Behind the left rear tyre of a cargo vehicle, a wing frames the tailgate and braces the shelf over the tyre. Take heights from the ground, widths from the centre line, and lengths forward from the plane where the gate's inner face shuts. The hull's side ends in that plane, its outer face at 365 mm, from 511 to 850 high. The shelf's underside is at 850; its slanted rear edge runs from 426 wide at 0 forward to 658 wide at 184 forward. A latch keeper 8 mm thick is welded on at 403 wide, 804 to 840 high, and pulls aft with 1 kN. The tyre is 750 mm across, its axle 375 high and at least 403 forward, its inner wall at 396 wide. It throws mud and stones. We build 300 vehicles a year.

One plate can do both jobs if it turns with the shelf's edge. That edge slants by atan(184/232), about 38 degrees, so a flat strip in the gate's plane is folded forward by 38 degrees and runs on under the shelf. At 300 a year this is laser cutting and one bend in 4 mm S355, with an 8 mm inside radius.

The flat strip starts at the hull's side and reaches 422 mm wide at the fold, which leaves the keeper 15 mm of flat beside it. Its toe runs down to 511, so the weld covers the whole rear edge of the hull's side. The fold and the weld under the shelf stiffen the strip close to the keeper.

The folded fin is 290 mm long. It is 120 mm deep at the fold, where it braces most, and 12 mm at its tip. Its arched lower edge stays over 100 mm from the tyre, so mud can fall out.

The model, in CadQuery:

```python
"""Left wing.

x to the right from the centre line, so this wing lies on -x; y up from the ground; z aft, with the gate's plane at z = 4.
"""

import cadquery as cq

HULL_Y = 365
PLATE_T, PLATE_R = 4, 8  # the plate's thickness and inside bend radius
DECK_Z = 850  # underside of the shelves
WING_Y, WING_FOLD, WING_L, WING_FOOT = 422, 38, 290, 540  # below WING_FOOT a narrower toe runs down along the hull's side
LEDGE_Z = 555
SILL_W = 40


def panel(*corners):
    """A flat plate through corners (x, y) or (x, y, radius)."""
    plate = cq.Workplane("XY").polyline([c[:2] for c in corners]).close().extrude(PLATE_T)
    for x, y, radius in (c for c in corners if len(c) == 3):
        plate = plate.edges(cq.selectors.NearestToPointSelector((x, y, PLATE_T / 2))).fillet(radius)
    return plate


REAR_TOP = LEDGE_Z - SILL_W  # underside of a cross tube in the hull; the rear edge of the hull's side ends PLATE_T below it


def make_right_wing():
    """The arched plate behind the rear tyre: a frame for the tailgate, folded forward under the shelf."""
    arch, toe = 730, REAR_TOP - PLATE_T
    wing = panel((HULL_Y, toe), (378, toe, 5), (394, WING_FOOT, 20), (400, 670, 150), (WING_Y, arch), (WING_Y, DECK_Z), (HULL_Y, DECK_Z))
    bend = (
        cq.Workplane("YZ", origin=(WING_Y, arch, 0))
        .rect(DECK_Z - arch, PLATE_T, centered=False)
        .revolve(WING_FOLD, (0, -PLATE_R), (1, -PLATE_R))
    )
    edge = [(arch, 0), (797, 85, 140), (795, 228, 30), (838, WING_L), (DECK_Z, WING_L), (DECK_Z, 0)]
    # the fin is drawn flat, then swung about the bend's axis
    fin = panel(*[(WING_Y + c[1], c[0], *c[2:]) for c in edge]).rotate(
        (WING_Y, 0, -PLATE_R), (WING_Y, 1, -PLATE_R), WING_FOLD
    )
    return wing.union(bend).union(fin)


result = make_right_wing().mirror("YZ")
```
